A free wheel on a tracked robot needs a fixed axle that stands out from one side plate only. Distances are from the seat: the outer face of a steel washer, 16 mm across with a 4.3 mm hole, lying on the plate.

Behind the washer the plate has a 4.2 mm opening, at some wheels a slot. The axle must be clamped from the plate's far side, so that it can be loosened and moved along the slot. The wheel has two ball bearings of 4 mm bore. Their outer end faces lie at 14.7 and 36.9 mm. The inner rings are 5.2 mm across, and the parts outside them turn. End play up to 0.5 mm is fine, and the wheel must come off outward.

Load at 25.8 mm: 15 N up and 73 N level, with 12 N sideways at the floor, 29.5 mm below the axis. Indoor use. 8,000 a year.

This is a lathe part, turned in stainless steel 303, which cuts cleanly and needs no plating that would upset the bearing fit.

The foot is 6 mm across, with only a 0.1 mm edge break to keep a wide ring on the washer. An M4 thread, 9 mm deep, takes the clamping screw from behind. To keep the foot from tipping, that screw must hold about 1.8 kN, which an M4 can.

At 14.2 mm the body steps down to 4.9 mm for the last 0.5 mm, so it touches the inner ring and nothing that turns. The journal is 3.98 mm, a sliding fit. It ends at 37.3 mm, which leaves 0.4 mm of end play under a washer held by an M2 screw in the tip.

The journal's root is the weakest section. There 15 × 11.1 + 12 × 29.5 = 520 N mm upright and 73 × 11.1 = 810 level make 155 MPa on 6.2 mm³.

The part in build123d (millimetres):

```python
"""Stub axle."""

from math import radians, tan
from build123d import *

DISC_T = 2
SHORT_POST = 17
LONG_POST = 28
SHEET_T = 3
INNER_W = 90
PLATE_Y = INNER_W / 2 + SHEET_T
TRACK_Y = 58.2
SPROCKET_Y = TRACK_Y + 0.6
WHEEL_Y = SPROCKET_Y + (LONG_POST - SHORT_POST) / 2
WHEEL_W = SHORT_POST + 2 * DISC_T
FLANGE_T = 0.6
LEAD_IN = 0.3
WASHER_T = 1
AXLE_D, JOURNAL_D, SHOULDER_D, SHOULDER_L, END_PLAY = 6, 3.98, 4.9, 0.5, 0.4
FOOT_EDGE = 0.1  # only broken, to leave the foot a wide ring to stand on
AXLE_BODY = WHEEL_Y - FLANGE_T - PLATE_Y - WASHER_T
AXLE_L = AXLE_BODY + WHEEL_W + 2 * FLANGE_T + END_PLAY
AXLE_THREADS = ((4, 9), (2, 6))  # size and depth, at the foot and at the tip


def turned(*profile):
    """A half section of (r, z) points, to revolve about z."""
    with BuildSketch(Plane.XZ) as section:
        Polygon(*profile, align=None)
    return section.sketch


THREAD_PITCH = {2: 0.4, 3: 0.5, 4: 0.7}
MOUTH, TAP_ROOM = 0.15, 2  # the chamfer of a tapped hole, and how far its drill goes past the thread


def drill_point(d):
    return d / 2 / tan(radians(59))


def tapped_hole(size, depth, top=None):
    """Half section of a blind thread with its tap drill, up from z = 0 or down from top."""
    core = size - THREAD_PITCH[size]
    section = [(0, 0), (size / 2 + MOUTH, 0), (size / 2, MOUTH), (size / 2, depth), (core / 2, depth), (core / 2, depth + TAP_ROOM), (0, depth + TAP_ROOM + drill_point(core))]
    return turned(*section) if top is None else turned(*[(r, top - z) for r, z in section[::-1]])


AXLE_PROFILE = [(AXLE_D / 2 - FOOT_EDGE, 0), (AXLE_D / 2, FOOT_EDGE), (AXLE_D / 2, AXLE_BODY - SHOULDER_L), (SHOULDER_D / 2, AXLE_BODY - SHOULDER_L), (SHOULDER_D / 2, AXLE_BODY),
                (JOURNAL_D / 2, AXLE_BODY), (JOURNAL_D / 2, AXLE_L - LEAD_IN), (JOURNAL_D / 2 - LEAD_IN, AXLE_L)]

foot, tip = AXLE_THREADS
with BuildPart() as axle:
    revolve(turned((0, 0), *AXLE_PROFILE, (0, AXLE_L)), Axis.Z)
    revolve(tapped_hole(*foot), Axis.Z, mode=Mode.SUBTRACT)
    revolve(tapped_hole(*tip, AXLE_L), Axis.Z, mode=Mode.SUBTRACT)

result = axle.part
```
